- Front of an outdoor electrical cabinet; it also carries the controls.
- The cabinet is 470 mm wide and 535 high outside, with an open front rim.
- A foam seal, 7 mm thick, is glued inside the door and works at 4.5 mm.
- Two hinge leaves, 30 mm high, are welded to the right edge, 180 mm above and below centre. Each needs 20 mm of depth.
- Seven 22 mm panel devices, in mm right and up from centre, seen from outside: (−185, −7), (−133, −110), (−31, −110), (−180, −200), (−35, 9), (78, −104), (−56, −200).
- An M6 earth stud at (150, −200).
- A latch on the cabinet presses on the face at the left edge, at mid-height.
- Rain, sun and vibration. 12 a year.

A shallow lid that closes over the rim keeps rain off the seal. I fold it from one blank of 1.5 mm DC01 sheet, with every hole already laser-cut, and weld the four corners tight.

Outside it is 475 × 540 mm, which leaves 1 mm between its lip and the cabinet all round. The lip is 24 mm deep. Less the sheet and the pressed seal, it overlaps the rim by 18 mm, and it gives the hinge leaves their 20 mm. It also stiffens the thin face, so the seal is pressed evenly.

The seven device holes are 22.3 mm, and the stud's is 6 mm. At this volume, laser and press brake beat any punching tool, and a hole can move for another customer. Paint follows welding.

The part in FreeCAD (millimetres):

```python
"""Door. Drawn from inside, so u is mirrored."""

import math

import FreeCAD as App
import Part
from FreeCAD import Vector

CABINET_W = 470
CABINET_H = 535
CABINET_T = 1.5
DOOR_LIP = 24
DOOR_GAP = 1
LAMPS, ISOLATOR_AT, SELECTOR_AT, STOP_AT = ((-185, -7), (-133, -110), (-31, -110), (-180, -200)), (-35, 9), (78, -104), (-56, -200)
SIDES = (-1, 1)


def fold_section(t, radius, width, height):
    """The section of a folded strip: a flat base on z = 0, and the flats and bends that follow on each side."""
    outer = radius + t
    x = width / 2 - outer
    edges = []
    for r in (outer, radius):
        d = r * math.sqrt(0.5)
        edges.append(Part.makeLine(Vector(-x, 0, outer - r), Vector(x, 0, outer - r)))
        for s in SIDES:
            bend_end = Vector(s * (x + r), 0, outer)
            edges.append(Part.Arc(Vector(s * x, 0, outer - r), Vector(s * (x + d), 0, outer - d), bend_end).toShape())
            edges.append(Part.makeLine(bend_end, Vector(s * (x + r), 0, height)))
    for s in SIDES:
        edges.append(Part.makeLine(Vector(s * (x + outer), 0, height), Vector(s * (x + radius), 0, height)))
    return Part.Face(Part.Wire(Part.sortEdges(edges)[0]))


def pan(length, width, height, t):
    """A box folded from one blank, with a bend radius of one thickness. The corner seams are welded tight; their beads are left out"""
    pieces = []
    for a, b, turn in ((length, width, 0), (width, length, 90)):
        section = fold_section(t, t, a, height)
        section.translate(Vector(0, 2 * t - b / 2, 0))
        strips = [section.extrude(Vector(0, b - 4 * t, 0))]
        wall = b - 2 * t - 0.4
        for s in SIDES:
            strips.append(Part.makeBox(t, wall, height - 2 * t, Vector(s * (a - t) / 2 - t / 2, -wall / 2, 2 * t)))
        pieces += [p.rotated(Vector(0, 0, 0), Vector(0, 0, 1), turn) for p in strips]
    return pieces[0].multiFuse(pieces[1:]).removeSplitter()


DOOR_STUD = (150, -200)
DOOR_HOLES = (*LAMPS, ISOLATOR_AT, SELECTOR_AT, STOP_AT)
DOOR_SIZE = (CABINET_W + 2 * (CABINET_T + DOOR_GAP), CABINET_H + 2 * (CABINET_T + DOOR_GAP), DOOR_LIP, CABINET_T)

holes = [Part.makeCylinder(11.15, 3, Vector(-u, v, -1)) for u, v in DOOR_HOLES]
holes.append(Part.makeCylinder(3, 3, Vector(-DOOR_STUD[0], DOOR_STUD[1], -1)))

result = pan(*DOOR_SIZE).cut(holes)
Part.show(result)
```
